A benchtop centrifuge of 1.7 kg stands on four of these on a smooth, level bench, and it must not walk when its rotor is out of balance: each bears 4.2 N of weight, to which the rotor adds up to 3 N sideways and 4 N up and down, 67 times a second. The foot fills the 9 mm between the bench and the case's flat floor, and holds an M4 x 10 hexagon bolt upright on its axis, the head (7 mm across flats, 2.8 mm high) with its upper face 7.5 mm above the bench and the thread passing a 4.4 mm hole in the floor. A case screw driven from below nearby leaves room for 39 mm across, the case is wiped with 70% ethanol or dilute bleach at 5 to 40 °C, and 80,000 feet are needed a year.

Weight alone may not hold this machine. When the rotor lifts a foot with 4 N, only 4.2 − 4 = 0.2 N presses it down, and friction would have to hold 3 N sideways.

So the foot is a suction cup, with a hollow 34 mm across and 2.5 mm high. A pressure drop of just 0.01 MPa under it adds 0.01 × π × 17² = 9 N.

It is pressed in nitrile rubber, soft enough for the lip to follow the bench, and moulded round the bolt. The hexagon head then resists turning and pulling out. There is 1.5 mm of rubber above the head and 2.2 mm between it and the hollow, so no metal meets the bench.

The neck is 17 mm across, which leaves over 4 mm of rubber round the head's corners. From there the body flares to a 36 mm rim, which still lets the case screw's head pass. Resistance to repeated wiping with bleach is to be tested.

The model, in OpenSCAD:

```openscad
// Foot.

$fn = 96;
eps = 0.01;

BOTTOM_Z = 9;
FOOT_D = 36;
FOOT_RIM = 2;
FOOT_NECK_D = 17;
FOOT_NECK_Z = 7;
FOOT_FLARE_R = 30;
FOOT_HOLLOW = 2.5;
FOOT_BOLT_Z = BOTTOM_Z - 1.5;  // moulded in
RIM_R = 1;
NECK_R = 1.5;

lip = [FOOT_D / 2 - 1, 0];
edge = [FOOT_D / 2, 0];
rim = [FOOT_D / 2 - 0.5, FOOT_RIM];
neck = [FOOT_NECK_D / 2, FOOT_NECK_Z];

function angle(v) = atan2(v[1], v[0]);
function arc(centre, r, from, to, steps) =
    [for (i = [0:steps]) let (a = from + (to - from) * i / steps)
        centre + r * [cos(a), sin(a)]];

// centre of the flare, outside the foot
chord = neck - rim;
flare = (rim + neck) / 2
    + [chord[1], -chord[0]] / norm(chord) * sqrt(pow(FOOT_FLARE_R, 2) - pow(norm(chord) / 2, 2));

// centre of the rim's fillet, between the slanted edge and the flare
up = (rim - edge) / norm(rim - edge);
inward = [-up[1], up[0]];
q = rim + RIM_R * inward - flare;
rim_c = flare + q
    - up * (q * up + sqrt(pow(q * up, 2) - q * q + pow(FOOT_FLARE_R + RIM_R, 2)));

// centre of the neck's fillet, between the flare and the neck
neck_x = neck[0] + NECK_R;
neck_c = [neck_x,
          flare[1] - sqrt(pow(FOOT_FLARE_R - NECK_R, 2) - pow(flare[0] - neck_x, 2))];

hollow_r = (pow(lip[0], 2) + pow(FOOT_HOLLOW, 2)) / (2 * FOOT_HOLLOW);
hollow_c = [0, FOOT_HOLLOW - hollow_r];

module hexagon(flats, height) {
    cylinder(r = flats / 2 / cos(30), h = height, $fn = 6);
}

module make_foot_bolt() {
    hexagon(7, 2.8);
    translate([0, 0, -10]) cylinder(r = 2, h = 10 + eps);
}

module profile() {
    polygon(concat(
        [edge],
        arc(rim_c, RIM_R, angle(-inward), angle(flare - rim_c), 12),
        // the fillets hold the flare's two end points
        [for (i = [1:15])
            let (a = angle(rim_c - flare), b = angle(neck_c - flare), t = a + (b - a) * i / 16)
            flare + FOOT_FLARE_R * [cos(t), sin(t)]],
        arc(neck_c, NECK_R, angle(neck_c - flare), -180, 12),
        [[FOOT_NECK_D / 2, BOTTOM_Z], [0, BOTTOM_Z]],
        arc(hollow_c, hollow_r, 90, angle(lip - hollow_c), 24)  // the cup's hollow
    ));
}

module foot() {
    difference() {
        rotate_extrude() profile();
        translate([0, 0, FOOT_BOLT_Z]) rotate([180, 0, 0]) make_foot_bolt();
    }
}

foot();
```
